Rear end of a slide-out chassis inside a round, dry hull. Datum: hull axis; y to port, z up.
- Hull bore: 238.
- Four fixed 10 mm rods on radius 101, at 30, 150, 250 and 290° from port upward. The chassis slides along them by hand.
- Battery tray and electronics deck: M4 at (±62, -74) and (±62, 12).
- Rubber buffers: M4 at (±36, -13). The 3.2 kg battery leans on them, with 31 N when the hull stands on end.
- Steel ballast, 0.6 kg: M6 at (±80, -43).
- Two magnetic switches centred at (±18, 100) and a leak probe at (0, -103): two M3 each, 12 mm apart in y.
- A dozen leads with their plugs pass between z = 45 and 85, up to 55 mm to each side.
- Must not short a loose lead or upset the switches.
- 20 a year.

The part is a flat plate full of holes, so it is laser-cut, and the small holes are drilled. I take 8 mm acetal. It insulates, leaves magnets alone and slides on metal rods without grease. It weighs about 0.38 kg, half of the same plate in aluminium.

At 236 mm across it has 1 mm of room all round in the hull. The rod holes are 10.8, loose enough for four rods at once, and keep 11.6 mm to the rim.

The leads get one opening of 144 x 56 above the deck's screws, large enough for their plugs, with corners of 20 mm so that the frame round it has no sharp notch. It leaves 28 mm above for the switches and 10 mm beside the upper rods.

Two more openings of 36 mm lie lower down. The narrowest bridge in the plate, 6.4 mm, is between them and the ballast's screws; it carries only that 0.6 kg.

The part in CadQuery (millimetres):

```python
"""Aft disc. Here X points to port and Y up: the brief's y and z."""

from math import cos, radians, sin
import cadquery as cq

CLEAR = {2: 2.4, 3: 3.4, 4: 4.5, 5: 5.5, 6: 6.6, 8: 9}
ROD_CIRCLE_R = 101
ROD_ANGLES = (30, 150, 250, 290)
DISC = 8
DISC_R = 118
ROD_SLIDE = 10.8
SHELF_SCREW_Y = 62
SHELF_SCREW_IN = 14
TRAY_AT, DECK_AT = -88, 26
BUFFER_Y = 36
BUFFER_UP = -13
SHIM_UP = -43
SHIM_SCREW_Y = 80
HALL_Y = 18
HALL_UP = 100
LEAK_UP = -103


def polar(r, angle):
    return r * cos(radians(angle)), r * sin(radians(angle))


ROD_PLACES = [polar(ROD_CIRCLE_R, a) for a in ROD_ANGLES]
SHELF_SCREWS = [(y, z) for z in (TRAY_AT + SHELF_SCREW_IN, DECK_AT - SHELF_SCREW_IN) for y in (-SHELF_SCREW_Y, SHELF_SCREW_Y)]
SHIM_SCREWS = [(side * SHIM_SCREW_Y, SHIM_UP) for side in (-1, 1)]
BUFFER_SCREWS = [(side * BUFFER_Y, BUFFER_UP) for side in (-1, 1)]
SENSOR_PLACES = [(-HALL_Y, HALL_UP), (HALL_Y, HALL_UP), (0, LEAK_UP)]
SENSOR_SCREWS = [(y + side * 6, z) for y, z in SENSOR_PLACES for side in (-1, 1)]

window = cq.Workplane("XY").center(0, 62).rect(144, 56).extrude(DISC).edges("|Z").fillet(20)

result = (
    cq.Workplane("XY")
    .circle(DISC_R)
    .extrude(DISC)
    .cut(window)
    .faces(">Z")
    .workplane(origin=(0, 0, DISC))
    .pushPoints([(-62, -22), (62, -22)])
    .hole(36)
    .pushPoints(ROD_PLACES)
    .hole(ROD_SLIDE)
    .pushPoints(SHIM_SCREWS)
    .hole(CLEAR[6])
    .pushPoints(SHELF_SCREWS + BUFFER_SCREWS)
    .hole(CLEAR[4])
    .pushPoints(SENSOR_SCREWS)
    .hole(CLEAR[3])
)
```
